The leg arm of a spring-driven walking aid swings on this pivot, over two million times. 40,000 a year.

Z runs outward from the back face of the plastic base.
- Base: bore 7.9 mm, Z 0 to 4. The pivot must not turn or pull through it outward.
- Arm and cam: two acetal bushes, 8 mm nominal, between Z 4.5 and 17.5, with a steel washer at each end, 0.5 mm thick with an 8.1 mm hole.
- Steel plate: hole 8.1 mm, Z 18.4 to 19.9. It must not lift off the pivot.
- Behind the base, a support wall 3 mm thick has a 12.2 mm hole, which the pivot centres.
- The cam's roller pushes sideways with up to 305 N at Z 13.
- Free room up to Z 28. Sweat and damp air reach it.

Held in the base and again in the plate, the shaft is a short beam. The bending moment is 305 × 9 × 6.15 / 15.15 = 1,110 N mm, or 22 MPa in an 8 mm section. Soft steel is ample, so it is cold-headed from wire, which makes the head without cutting, and zinc plated against sweat.

The stem is 7.97 mm, a press fit of 0.07 mm in the base's bore. The head, 12 × 2.5 mm, stops it from pulling through. It also stands in the support's 12.2 mm hole and centres the unit there, without reaching through the 3 mm wall.

At the other end a groove 7 mm across, rolled in at Z 20.2, takes a standard E-clip 0.3 mm above the plate. The stem ends at Z 22.7 with a chamfer that leads it through base, bushes and plate.

The part in CadQuery (millimetres):

```python
"""Pivot shaft."""

import cadquery as cq

SHAFT_D, SHAFT_HEAD_D, SHAFT_HEAD_H, SHAFT_L = 8, 12, 2.5, 22.7
HUB_Z, WASHER_T = 4, 0.5
FLANGE_T = 1.5
ARM_T = 4
CAM_T = 6
PLATE_T = 1.5
END_PLAY = 0.4
ARM_Z = HUB_Z + WASHER_T + FLANGE_T + ARM_T / 2
AXIS_Z = ARM_Z + ARM_T / 2 + CAM_T / 2  # middle of the cam, where the roller pushes
PLATE_Z = AXIS_Z + CAM_T / 2 + FLANGE_T + WASHER_T + END_PLAY
CLIP_Z, CLIP_T, CLIP_GROOVE = PLATE_Z + PLATE_T + 0.3, 0.9, 7  # DIN 6799 7


def shaft_profile():
    r, head = SHAFT_D / 2 - 0.015, SHAFT_HEAD_D / 2
    return [(0, -SHAFT_HEAD_H), (head - 0.4, -SHAFT_HEAD_H), (head, 0.4 - SHAFT_HEAD_H), (head, 0),
            (r, 0), (r, SHAFT_L - 0.5), (r - 0.5, SHAFT_L), (0, SHAFT_L)]


blank = cq.Workplane("XZ").polyline(shaft_profile()).close().revolve(360, (0, 0, 0), (0, 1, 0))
groove = (
    cq.Workplane("XY", origin=(0, 0, CLIP_Z))
    .circle(SHAFT_HEAD_D / 2)
    .circle(CLIP_GROOVE / 2)
    .extrude(CLIP_T + 0.05)
)

result = blank.cut(groove)
```
